Wires cross a robot's elbow through the middle of its motor. They need a tube that turns slowly with the output while the hollow motor shaft, bore Ø14, spins round it at up to 1,500 rpm. One per arm, 400 a year.

From the tube's output end: the first 15 mm is pressed into an aluminium hub, bore 11.96, up to a lip. A rubber lip seal for a 12 mm shaft, fixed in the spinning part, rubs on it from 30 to 33. A ball bearing, 12 × 18 × 4, sits from 84 to 88 and should slide on. Behind that an encoder ring, bore 11.97, is pressed on until its own lip meets the tube's end at 90.

Inside goes a plastic liner with a 0.5 wall, and the wires need a clear 10 mm. There is gear grease on one side of the seal. The tube carries no load beyond its presses.

The seal rubs at π × 0.012 × 25 ≈ 0.94 m/s, always on the same 3 mm. A soft tube would wear a groove there and let grease through into the motor shaft, so the surface must be hard and smooth. 420 stainless hardens right through and doesn't rust under the lip. I turn it, harden it and grind the outside.

The sizes leave little choice. Bearing and seal fix the outside near 12 mm; 10 mm for wires plus the liner asks for Ø11 inside. That leaves a wall of 0.5 mm, and 1 mm of air to the spinning shaft.

One ground diameter, 11.99, serves every seat: it slides through the bearing with 0.01 mm of play and is tight by 0.03 in the hub and 0.02 in the encoder ring. With no steps it can be ground in one pass. Both ends have a small outside chamfer, half the wall, to start the presses. It is too small to spare the seal's lip: it narrows the end by 0.5 mm, where a seal on a 12 mm shaft wants about 2 mm, and the wall has no room for that. So the tube goes through the seal with a thin, tapered plastic cap over its encoder end, which is pulled off behind.

The model, in CadQuery:

```python
"""Medium wire tube. Hardened and ground. It turns with the output, is the inner seal's track, and carries the output's encoder ring beside its tail bearing.
z runs toward the output: the tube's output end lies at 7.46, its other end at -82.5."""

import cadquery as cq

NIP = 0.04
BEARING_BACK = -3
TUBE_WALL = 0.5
TUBE_PLAY = 0.01
BRAKE_RECESS = 2

cross_w = 10
spline_back = -32.5
stack, end_room = 10, 6
ball_w = 7
seal_w = 4
brake_w = 12
tube_d = 12

# the levels that follow from the sizes
bearing_front = BEARING_BACK + cross_w
hub_front = bearing_front + 1.5
seal_front = spline_back - 0.7
ball_front = seal_front - seal_w - 0.8
stack_front = ball_front - ball_w - 1
stack_back = stack_front - stack
shield_front = stack_back - end_room
shield_back = shield_front - 6.5
brake_face = shield_back + BRAKE_RECESS
brake_back = brake_face - brake_w
ring_face = brake_back - 4.5
tube_back, tube_front = ring_face + 0.5, hub_front - NIP - 1
tube_od, tube_id = tube_d - TUBE_PLAY, tube_d - 2 * TUBE_WALL
lead_in = TUBE_WALL / 2

tube = (
    cq.Workplane("XY", origin=(0, 0, tube_back))
    .circle(tube_od / 2)
    .extrude(tube_front - tube_back)
    .edges("%CIRCLE")
    .chamfer(lead_in)
    .faces(">Z")
    .workplane()
    .hole(tube_id)
)

result = tube
```
